On the back of a hand exoskeleton, this block carries the little finger and lets it swing 12° toward the palm. It turns on a 7.8 mm bolt across a notch in the 20 mm thick palm piece. Measure from the bolt's axis at the notch's first cheek: the notch's back wall is 9 mm behind the axis, and a neighbouring block begins 35.5 mm along it. The finger's 3 mm pin lies 50 mm ahead and 35.4 mm along, and the finger points 29° toward the neighbour. Its fork has a 6 mm slot whose floor is 5.7 mm beyond the pin, its ends reach 8 mm back, and it bends 90°. Two 0.8 mm cords, with up to 113 N, leave the notch's wall 15 mm along, cross above and below the bolt, then pass 4.5 mm above and 3.4 mm below the pin. Twenty a year are needed.

Curved cord ways inside a block with slanted ends suit powder printing, so the block is sintered PA12; the loose powder is blown out of the slot.

Two knuckles, each 5.6 mm wide, turn on the bolt in 8.2 mm bores. The window between them lets the cords cross the bare bolt. Their square backs butt on the notch's wall when the hand is flat. The outer knuckle's heel, cut at 12°, meets the same wall at the end of the swing. The cord's 113 N x 4.4 mm = 0.5 N m presses it there with about 60 N.

A 2.4 mm wide slot leads both cords to the finger. There a 5.5 mm tongue fits the fork with 0.25 mm on each side. It has a web that the opening cord wraps and a heel that stops the finger at 90°.

Two pockets, 17 mm deep, lighten the block from its back and leave a 3 mm floor.

CAD program (build123d, mm):

```python
"""Little finger block, in the palm piece's frame: x from its wrist edge toward the fingers, y to the thumb, z from the middle of its thickness to its back.
The bolt's axis meets the notch's first cheek at (15, -34, 0); from there, "ahead" and "along" are x and y turned by -47 deg."""

import math
from collections import namedtuple
from functools import cache
from build123d import *

LEAD_IN, CHAMFER = 0.3, 0.5
PRESS = 0.05
CORD_D = 0.8
PALM_T = 20
PALM_EDGE = 1.5
CHANNEL_W = 2.4
CHANNEL_OVER = 1
CHANNEL_R = 4
BOLT_D = 8
BOLT_BORE = 8.2
Hinge = namedtuple("Hinge", "place span wall head length")  # x toward the fingers, y along the bolt from one cheek of the notch
OUTER_HINGE = Hinge(Pos(15, -34) * Rot(0, 0, -47), 68.5, 9, -7.5, 80)
THUMB_HINGE = Hinge(Pos(48, 42.5) * Rot(0, 0, 95), 33, 9.5, 48, 55)
KNUCKLE_R, KNUCKLE_PLAY, WINDOW_X, WINDOW_WEB = 8, 0.4, 5.5, 3
ROOT_WINDOWS = {"little": (6, 29.5), "ring": (40.5, 59.5), "thumb": (5.5, 27.5)}
ROOT_SPLIT = 35.3  # between the little and the ring finger's blocks
ROOT_RANGE = {"thumb": 30, "ring": 10, "little": 12}
OVER_BOLT = (BOLT_D + CORD_D) / 2  # the cords' lever at a hinge bolt
HAND_POCKET_DEPTH, HAND_POCKET_R = 17, 1
HAND_POCKETS = {  # in the back, beside the cords' channels
    "palm": [((58.5, 40.5), (75, 52), (58.5, 50.5)), ((52.5, 27), (61, 27.5), (71.5, 24.5), (71.5, 40), (58, 31))],
    "thumb": [((19.5, 48.5), (27, 49), (30.5, 57), (35, 64.5), (26, 70)), ((34.5, 50), (43.5, 50.5), (43, 57), (41, 61))],
    "ring": [((48.5, -13), (53, -9), (60.5, -16.5), (64, -23))],
    "little": [((26, -35.5), (32, -29.5), (57, -45), (25, -38.5)), ((37, -24), (44, -17.5), (60, -38))],
}
Size = namedtuple("Size", "diameters neck reach tongue arm back pin middle end tip middle_ring end_ring ranges bores")
LONG = Size((16.6, 16.4, 15.6, 15.2), 9, 6.5, 7, 4, 5.5, 14, 21.5, 14, 19.5, 10, 11, (90, 40, 30), (21, 18, 16))
SMALL = Size((14, 13.8, 13.4, 13), 8, 5.5, 5.5, 3.4, 4.5, 12, 17, 11, 15, None, 8.25, (90, 40, 30), (18, None, 16))
THICK = Size((21.5, 19.6, 19.6, 19.2), 11.5, 8, 9, 5.5, 7, 18, None, 14.5, 24.5, None, 11.25, (60, 30), (24, 21))
Finger = namedtuple("Finger", "at angle size base ring")
FINGERS = {
    "thumb": Finger((46.3, 75), 57, THICK, 33, 19),
    "index": Finger((91.5, 48.3), 7.5, LONG, 39, 20),
    "middle": Finger((94.5, 17.2), 3, LONG, 43, 23),
    "ring": Finger((89.5, -17.5), -5.5, LONG, 34, 16),
    "little": Finger((75, -46.4), -18, SMALL, 30, 16),
}
ROOT_CHANNELS = {"thumb": [(30, 46), (34, 56)], "ring": [(53, -4), (63, -13.5), (72, -15.8)], "little": [(31.5, -24.5), (56, -40)]}
PIN_BORE = 3.2
FLOOR_PLAY = 0.2
NOSE_PLAY = 0.6
HEEL_INSET = 0.5
CORD_BORE = 2
CORD_SLIT = 2
CORD_MOUTH_R = 1.5


def spot(place, x=0, y=0):
    """Where a point of a placed frame lies, in plan."""
    point = (place * Pos(x, y)).position
    return point.X, point.Y


KNUCKLES = {name: Pos(*f.at) * Rot(0, 0, f.angle) for name, f in FINGERS.items()}
ROOT_HINGES = {"thumb": THUMB_HINGE, "ring": OUTER_HINGE, "little": OUTER_HINGE}


@cache
def bore(d, depth, lead=LEAD_IN):
    """A hole down from z = 0, with a chamfered mouth."""
    with BuildPart() as hole:
        with BuildSketch(Plane.XZ):
            Polygon((0, 0), (0, -depth), (d / 2, -depth), (d / 2, -lead), (d / 2 + lead, 0), align=None)
        revolve(axis=Axis.Z)
    return hole.part


@cache
def tongue(size, neck, bend):
    """Two plates on a web, round a pin at the origin, rooted at x = -neck. The opening cord wraps the web; the closing cord spans the joint below it.
    Under each plate stands a heel, on which the floor of the fork's slot lands at that bend."""
    nose, web, floor = size.reach - NOSE_PLAY, size.back - CORD_D / 2, size.reach + FLOOR_PLAY
    root, sole = -neck - 0.5, HEEL_INSET - min(size.diameters) / 2
    with BuildPart() as plates:
        with BuildSketch(Plane.XZ):
            with Locations(Rot(0, 0, -bend) * Pos(floor, 0)):
                Rectangle(3 * neck, 2 * neck, align=(Align.MAX, Align.MAX))
            with Locations((root, sole)):
                Rectangle(3 * neck, -sole, align=(Align.MIN, Align.MIN), mode=Mode.INTERSECT)
            Circle(nose)
            Rectangle(-root, 2 * nose, align=(Align.MAX, Align.CENTER))
        extrude(amount=size.tongue / 2, both=True)
        cheeks = plates.edges().group_by(Axis.Y)
        chamfer((cheeks[0] + cheeks[-1]).filter_by(GeomType.CIRCLE), LEAD_IN)
        Box(4 * neck, CORD_SLIT, 4 * neck, mode=Mode.SUBTRACT)
        with BuildSketch(Plane.XZ):
            Circle(web)
            Rectangle(-root, 2 * web, align=(Align.MAX, Align.CENTER))
            with Locations((0, CORD_BORE / 2 - size.arm)):
                Rectangle(4 * neck, web, align=(Align.CENTER, Align.MAX), mode=Mode.SUBTRACT)
        extrude(amount=CORD_SLIT / 2, both=True)
        with Locations(*[Rot(side * 90, 0, 0) * Pos(0, 0, size.tongue / 2) for side in (-1, 1)]):
            add(bore(PIN_BORE - PRESS, size.tongue - 1), mode=Mode.SUBTRACT)
    return plates.part


@cache
def cord_mouth(depth):
    """Rounds the floor of the closing cord's way, at z = -depth, where it leaves a face at x = 0 toward +x"""
    r = CORD_MOUTH_R
    with BuildPart() as mouth:
        with BuildSketch(Plane.XZ):
            with Locations((-r, 0.1 - depth - r)):
                Rectangle(r, r + 0.5, align=(Align.MIN, Align.MIN))
                Circle(r, mode=Mode.SUBTRACT)
        extrude(amount=CORD_BORE / 2 - 0.1, both=True)
    return mouth.part


def knuckle_face(name, y=0):
    """A point on the face from which that finger's tongue stands."""
    return spot(KNUCKLES[name], -FINGERS[name].size.neck, y)


def channel_levels(name):
    """A channel's floor below the palm's middle, and its roof above."""
    return [max(lever, OVER_BOLT) + CHANNEL_OVER for lever in (FINGERS[name].size.arm, FINGERS[name].size.back)]


def channel(name, points):
    """An upright slot along the points, round at its corners, for one finger's two cords."""
    below, above = channel_levels(name)
    with BuildPart() as slot:
        with BuildSketch(Plane.XY.offset(-below)):
            with BuildLine(mode=Mode.PRIVATE) as path:
                FilletPolyline(*points, radius=CHANNEL_R)
            SlotArc(path.wire(), CHANNEL_W)
        extrude(amount=below + above, dir=(0, 0, 1))
    return slot.part


def knuckle_mouth(name):
    return KNUCKLES[name] * Pos(-FINGERS[name].size.neck, 0) * cord_mouth(channel_levels(name)[0])


def hand_pocket(corners):
    """Lightens a piece of the hand from its back"""
    with BuildPart() as pocket:
        with BuildSketch(Plane.XY.offset(PALM_T / 2)) as outline:
            Polygon(*corners, align=None)
            fillet(outline.vertices(), HAND_POCKET_R)
        extrude(amount=HAND_POCKET_DEPTH, dir=(0, 0, -1))
    return pocket.part


def bolt_place(hinge):
    """Under the hinge bolt's head, z outward."""
    return hinge.place * Pos(0, hinge.head) * Rot(90 if hinge.head < 0 else -90, 0, 0)


name = "little"
sides = (KNUCKLE_PLAY, ROOT_SPLIT - KNUCKLE_PLAY / 2)
outline = [spot(OUTER_HINGE.place, 10, KNUCKLE_PLAY), knuckle_face("little", -7.5), knuckle_face("little", 8), (61.5, -35)]
rounded = (ROOT_WINDOWS["little"][1], ROOT_SPLIT)

hinge, window, swing, size = ROOT_HINGES[name], ROOT_WINDOWS[name], ROOT_RANGE[name], FINGERS[name].size
at = lambda x, y: spot(hinge.place, x, y)
across_bolt = Plane(hinge.place * Rot(90, 0, 0))
knuckles = [(sides[0], window[0]), (window[1], sides[1])]
with BuildPart() as block:
    with BuildSketch():
        Polygon(at(-hinge.wall, sides[0]), at(WINDOW_X, sides[0]), *outline, at(WINDOW_X, sides[1]), at(-hinge.wall, sides[1]), align=None)
    extrude(amount=PALM_T / 2, both=True)
    chamfer(block.edges().group_by(Axis.Z)[0] + block.edges().group_by(Axis.Z)[-1], PALM_EDGE)
    with BuildSketch(across_bolt):  # the heels, and a flat that clears the palm on the way to them
        with Locations(Rot(0, 0, swing) * Pos(-hinge.wall, 0), Rot(0, 0, swing / 2) * Pos(FLOOR_PLAY - hinge.wall * math.cos(math.radians(swing / 2)), 0)):
            Rectangle(PALM_T, 2 * PALM_T, align=(Align.MAX, Align.CENTER))
    extrude(amount=-hinge.span, mode=Mode.SUBTRACT)
    if rounded:
        with BuildSketch(across_bolt.offset(-rounded[0])):
            with Locations((WINDOW_X - 1.5, 0)):
                Rectangle(PALM_T, PALM_T, align=(Align.MAX, Align.MAX))
            Circle(KNUCKLE_R, mode=Mode.SUBTRACT)
        extrude(amount=rounded[0] - rounded[1], mode=Mode.SUBTRACT)
    with Locations(hinge.place * Pos(WINDOW_X, sum(window) / 2, PALM_T / 2 - (WINDOW_WEB if rounded else 0))):  # the window is closed at the back by a web
        Box(PALM_T, window[1] - window[0], 2 * PALM_T, align=(Align.MAX, Align.CENTER, Align.MAX), mode=Mode.SUBTRACT)
    for faces in knuckles:  # each bore is chamfered on the side from which the bolt comes
        with Locations(bolt_place(hinge) * Pos(0, 0, -min(abs(y - hinge.head) for y in faces))):
            add(bore(BOLT_BORE, faces[1] - faces[0] + 0.1, CHAMFER), mode=Mode.SUBTRACT)
    add(channel(name, [*ROOT_CHANNELS[name], knuckle_face(name)]), mode=Mode.SUBTRACT)
    for corners in HAND_POCKETS[name]:
        add(hand_pocket(corners), mode=Mode.SUBTRACT)
    with Locations(KNUCKLES[name]):
        add(tongue(size, size.neck, size.ranges[0]))
    add(knuckle_mouth(name), mode=Mode.SUBTRACT)

result = block.part
```
